The encoder on the back of two sizes of servo motor needs a lid that also carries its cable socket.

Datum: the motor's flat rear face and the shaft axis, with "up" toward the socket.

- Threads in the rear face: M4 at ±30 mm both ways.
- Seal to that face: O-ring of 1.5 mm cord.
- Inside: an encoder 53 mm in diameter over its first 2.5 mm and at most 50 mm behind that, whose plug and looped lead reach 30 mm back. Its board, 21.5 to 23.1 mm back, has a notch 9 mm wide at the top, with its floor 15.5 mm above the axis.
- Socket, pointing up: 21 mm square flange on a 0.8 mm gasket. Its 13 mm body and solder cups hang 10 mm below the flange. Four 2.2 mm tapping screws on a 15 mm square reach 5.2 mm below the seat.
- IP65, flame-retardant, up to 57 mm long.
- 40,000 a year.

I mould it in one piece from PBT-GF30 V0, which brings the socket's seat, the screw holes and the seal groove out of one tool.

The body is a cup, 67 mm across and 38 mm long, with 2.5 mm walls. Its ceiling is at 35.5 mm and clears the lead's loop by 5 mm. A 76 mm square flange, 3 mm thick, carries the four screws outside the O-ring, so their holes need no seals.

The O-ring groove is 1.1 mm deep and squeezes the cord by about a quarter.

On top, a flat turret holds the socket 32.5 mm above the axis and 25 mm back. The solder cups then end nearly 8 mm above the board's notch, enough for the lead to bend. A slide in the tool forms this seat without draft, because the gasket needs a flat face.

The tapping screws end in two inner ribs. Their holes are 5.8 mm deep with 1.2 to 1.4 mm of plastic below, as the ribs taper, so no screw opens a path for water.

CAD program (OpenSCAD, mm):

```openscad
// Encoder cover.
//
// z = 0 is the motor's rear face; z runs back along the shaft axis, and y points up, toward the socket.
// Of a Motor's sizes the cover uses only those that begin with cover_; the others describe the rest of the motor.

$fn = 192;
eps = 0.1;

DRAFT = 1.5;
CORE_DRAFT = 3;
GROOVE_WIDTH = 2;
FACE_GROOVE_DEPTH = 1.1;  // the moulded O-ring groove
COVER = 67;
COVER_HEIGHT = 38;
COVER_WALL = 2.5;
COVER_FLANGE = 3;
COVER_GROOVE = 66;
TURRET_TOP = 32.8;
TURRET_PAD = 32.5;
TURRET_Z = 25;
TURRET_WIDTH = 26;
CLEARANCE = 4.5;
TAPPING_PILOT = 1.75;

shell_flange = 21;
shell_screws = 15;
shell_rear = 13;

cover_flange = [76, 76];
cover_corner = 8;
cover_points = corners(30, 30);

// the receptacle's screws end blind in two ribs
TURRET_HOLE = 5.8;
TURRET_RIB = 4.8;
TURRET_FLOOR = 1.4;

offset = shell_screws / 2;
ceiling = COVER_HEIGHT - COVER_WALL;

// The receptacle's hole and its four screw holes in the cover's turret: x, z, diameter, depth.
turret_holes = concat(
    [[0, TURRET_Z, shell_rear + 0.4, TURRET_HOLE + TURRET_FLOOR + 0.3]],
    [for (p = corners(offset, offset)) [p[0], TURRET_Z + p[1], TAPPING_PILOT, TURRET_HOLE]]
);

function corners(x, y) = [[x, y], [-x, y], [-x, -y], [x, -y]];

function lean(depth, angle = DRAFT) = depth * tan(angle);

// A rounded rectangle extruded up along z, narrowing by the draft angle.
module drafted(size, corner, height, angle = DRAFT) {
    hull()
        for (p = corners(size[0] / 2 - corner, size[1] / 2 - corner))
            translate(p)
                cylinder(h = height, r1 = corner, r2 = corner - lean(height, angle));
}

// An O-ring's groove in a face at z = 0, with draft.
module face_groove(bore, stock = 0) {
    inner = bore / 2;
    outer = bore / 2 + GROOVE_WIDTH;
    draft = lean(FACE_GROOVE_DEPTH + stock, CORE_DRAFT);
    rotate_extrude()
        polygon([
            [inner - draft, -stock],
            [outer + draft, -stock],
            [outer, FACE_GROOVE_DEPTH],
            [inner, FACE_GROOVE_DEPTH]
        ]);
}

// A drafted round cup with a rounded end, cut flat on the turret's side.
module cup(wall, flat, stock = 0) {
    r = COVER / 2 - wall;
    depth = COVER_HEIGHT - wall;
    rounding = 2.5 - wall / 2;
    arc_x = r - lean(depth - rounding, 1) - rounding / cos(1);
    steps = 24;
    intersection() {
        rotate_extrude()
            polygon(concat(
                [[0, -stock], [r + lean(stock, 1), -stock]],
                [for (i = [0 : steps - 1])
                    let (a = 1 + 89 * i / steps)
                    [arc_x + rounding * cos(a), depth - rounding + rounding * sin(a)]],
                [[arc_x, depth], [0, depth]]
            ));
        translate([0, flat, 0])
            rotate([1, 0, 0])
                translate([-COVER, -2 * COVER, -COVER])
                    cube(2 * COVER);
    }
}

module turret() {
    translate([0, TURRET_TOP - TURRET_WIDTH / 4, 0])
        drafted([TURRET_WIDTH, TURRET_WIDTH / 2], 1, COVER_HEIGHT, 1);
}

// A screw rib, hanging from the ceiling and rooted in it.
module rib() {
    height = ceiling - (TURRET_Z - offset - TURRET_RIB / 2);
    root = [TURRET_RIB + 2 * lean(eps, 0.5), TURRET_HOLE + 2 * lean(eps, 0.5)];
    narrowing = 2 * lean(height + eps, 0.5);
    translate([0, TURRET_PAD - TURRET_HOLE / 2 - TURRET_FLOOR, ceiling + eps])
        mirror([0, 0, 1])
            linear_extrude(height = height + eps,
                           scale = [1 - narrowing / root[0], 1 - narrowing / root[1]])
                square(root, center = true);
}

module encoder_cover() {
    difference() {
        union() {
            difference() {
                union() {
                    drafted(cover_flange, cover_corner, COVER_FLANGE);
                    cup(0, TURRET_TOP - 1);  // its flat lies within the turret
                    turret();
                }
                cup(COVER_WALL, TURRET_TOP - COVER_WALL, eps);
            }
            for (x = [offset, -offset])
                translate([x, 0, 0])
                    rib();
            // the receptacle's seat, without draft
            translate([0, TURRET_PAD - 1, TURRET_Z])
                cube([shell_flange + 1, 2, shell_flange + 1], center = true);
        }
        for (hole = turret_holes)
            translate([hole[0], TURRET_PAD + eps, hole[1]])
                rotate([90, 0, 0])
                    cylinder(h = hole[3] + eps, d = hole[2]);
        face_groove(COVER_GROOVE, eps);
        for (p = cover_points)
            translate([p[0], p[1], -eps])
                cylinder(h = COVER_FLANGE + 2 * eps, d = CLEARANCE);
    }
}

encoder_cover();
```
